Under the trays of a serving robot, a steel plate has a window through which its circuit boards are serviced. The part wanted here shuts that window and carries the laser scanner, so that both lift out together.

Positions are from the window's centre, y to the rear:
- Window: 130 x 208 mm. M4 threads in the plate at x ±55, y ±112. A 1 mm rubber gasket lies between.
- Scanner: 70 mm in diameter, centred at y 5, passing up through the part. It hangs on four M3 standoffs in a 92 mm square about its axis. With its mount it weighs about 0.3 kg.
- A rubber collar, 86 mm outside and 3 mm thick, is glued on top round the scanner. The scanner looks out 7 mm above the plate, and nothing may stand higher.
- The part is lifted out through an opening of 158 x 246 mm above it.
- Spilled drinks may run over it.
- 1,000 a year.

Height is tight: with the gasket pressed to 0.8 mm and the 3 mm collar on top, only 3.2 mm is left for the lid. A flat aluminium sheet of 3 mm fits, and is stiff enough for a scanner of 0.3 kg.

The outline is 152 x 240 mm. It laps the window by 11 mm at the sides and 16 mm at the ends, where the M4 screws are, and passes the opening above with 3 mm to spare all round.

The scanner's hole is 72 mm, a free gap of 1 mm that the collar covers. It sits 5 mm off the lid's middle, as the scanner does. All ten screw holes, four M4 and two M3 for the plate and four M3 for the standoffs, are countersunk from above, so no head rises into the scanner's view. Laser cutting gives the outline and the holes, and powder coating protects it against spills.

The four M4 screws alone would not keep spills out of the window. They are 224 mm apart along the sides, and even soft sponge rubber takes about 0.05 MPa to press by a fifth. A steady push of that size would bow the lid up by some 1.5 mm between them, so the lid would rise by the whole 0.2 mm of squeeze and lie loose on the gasket there. Each side therefore has one more countersunk M3 screw, at x ±70.5, y 0, in the middle of the 11 mm lap. Over half the span the same push bows the lid by a sixteenth as much, about 0.1 mm, and the gasket stays pressed.

This asks two things of the neighbours. The plate's designer is asked for an M3 thread at each of these two places, and the gasket's designer for a 4 mm hole at each and for soft closed-cell sponge rubber.

CAD program (FreeCAD, mm):

```python
"""Lidar lid. Shuts the top plate over both boards, and lifts out with the lidar.

The origin is on the lidar's axis, at the lid's underside; the window's centre is at y -5.
"""

import FreeCAD as App
import Part
from FreeCAD import Vector

CHASSIS_Y = -5  # middle of the window and of the lid
LIDAR_D = 70
LIDAR_MOUNT_PITCH = 92
LID_SIZE = (152, 240, 8)
LID_SCREWS = [(x, y) for x in (-55, 55) for y in (-112, 112)]
LID_SIDE_SCREWS = [(x, 0) for x in (-70.5, 70.5)]  # keep the long sides down on the gasket
LID_T = 3
CLEAR = {3: 3.4, 4: 4.5, 5: 5.5, 6: 6.6, 8: 9}  # ISO 273 clearance holes
SIDES = (-1, 1)


def holes(shape, z, points, d, depth):
    """Plain holes down from z; tapped ones have their thread's major diameter."""
    return shape.cut([Part.makeCylinder(d / 2, depth, Vector(x, y, z - depth)) for x, y in points])


def countersunk(shape, z, points, size, depth):
    """Holes for ISO 10642 screws, whose heads are 2.24 d across."""
    r = CLEAR[size] / 2
    head_r = 1.12 * size
    sink = head_r - r  # 90 degree countersink
    tools = []
    for x, y in points:
        hole = Part.makeCylinder(r, depth - sink, Vector(x, y, z - depth))
        head = Part.makeCone(r, head_r, sink, Vector(x, y, z - sink))
        tools.append(hole.fuse(head))
    return shape.cut(tools)


def about(centre, points):
    return [(centre[0] + x, centre[1] + y) for x, y in points]


def square(pitch_x, pitch_y):
    return [(x * pitch_x / 2, y * pitch_y / 2) for x in SIDES for y in SIDES]


width, length, corner_r = LID_SIZE
lid = Part.makeBox(width, length, LID_T, Vector(-width / 2, CHASSIS_Y - length / 2, 0))
lid = lid.makeFillet(corner_r, [e for e in lid.Edges if e.BoundBox.ZLength > LID_T / 2])
lid = holes(lid, LID_T, [(0, 0)], LIDAR_D + 2, LID_T)
lid = countersunk(lid, LID_T, about((0, CHASSIS_Y), LID_SCREWS), 4, LID_T)
lid = countersunk(lid, LID_T, about((0, CHASSIS_Y), LID_SIDE_SCREWS), 3, LID_T)
lid = countersunk(lid, LID_T, square(LIDAR_MOUNT_PITCH, LIDAR_MOUNT_PITCH), 3, LID_T)

result = lid.removeSplitter()
Part.show(result)
```
